- 720 a year, 18 in each tracked robot.
- Each carries two track rollers, one on either side of a beam, and turns with them.
- From the beam's middle plane, on each side: a plain acetal bush, bore 6.05 once fitted, from 2 to 10; then a roller, bore 5.9, gripping from 10.2 to 25.
- The roller's outer face lies at 27.2. A recess 13 across, from 25 to 27.2, leaves room for whatever stops the roller walking off.
- Worst load: the pair lands on a step's edge with 2,600 N, half on each roller, 18.7 from the middle plane.
- Speed: up to 480 rpm.
- Water and grit reach it, and it gets no grease.

Half the blow, 1,300 N, acts 18.7 mm out. If the soft bush spreads its push along its whole length, the lever is 12.7 mm and the moment 16.5 N m. On 6 mm that makes about 780 MPa. Hardened 420 stainless stands it, and resists both rust and grit. A 5 mm pin would see 1,340 MPa, with no margin left.

The pin is its own journal. Bright bar is faced, chamfered and grooved, then hardened and ground to 6.00, which leaves 0.05 of play in the bushes and a 0.1 press in the rollers.

A groove 0.8 wide and 5.7 across starts at 25.0 on each side, right at the floor of the roller's recess, and takes a standard circlip. It lies outside the loaded length, so it doesn't weaken the pin. The ends finish flush with the rollers, 54.4 mm overall.

The part in FreeCAD (millimetres):

```python
"""Roller pin."""

import FreeCAD as App
import Part
from FreeCAD import Vector

ROLLER_W = 17
BEAM_W = 18

PIN_D = 6
ROLLER_IN = BEAM_W / 2 + 1.2
ROLLER_FLOOR = ROLLER_W - 2.2
PIN_GROOVES = [(5.7, k * (ROLLER_IN + ROLLER_FLOOR), k * (ROLLER_IN + ROLLER_FLOOR + 0.8)) for k in (1, -1)]  # DIN 471, 6 mm shaft


def tube(bore, d, z0, z1):
    """A plain ring."""
    base, height = Vector(0, 0, min(z0, z1)), abs(z1 - z0)
    return Part.makeCylinder(d / 2, height, base).cut(Part.makeCylinder(bore / 2, height, base))


def make_roller_pin():
    """Hardened and ground: it is the journal, and may meet a step's edge alone."""
    end = ROLLER_IN + ROLLER_W
    pin = Part.makeCylinder(PIN_D / 2, 2 * end, Vector(0, 0, -end))
    pin = pin.makeChamfer(0.4, [e for e in pin.Edges if isinstance(e.Curve, Part.Circle)])
    return pin.cut([tube(d, PIN_D + 1, z0, z1) for d, z0, z1 in PIN_GROOVES])


result = make_roller_pin()
Part.show(result)
```
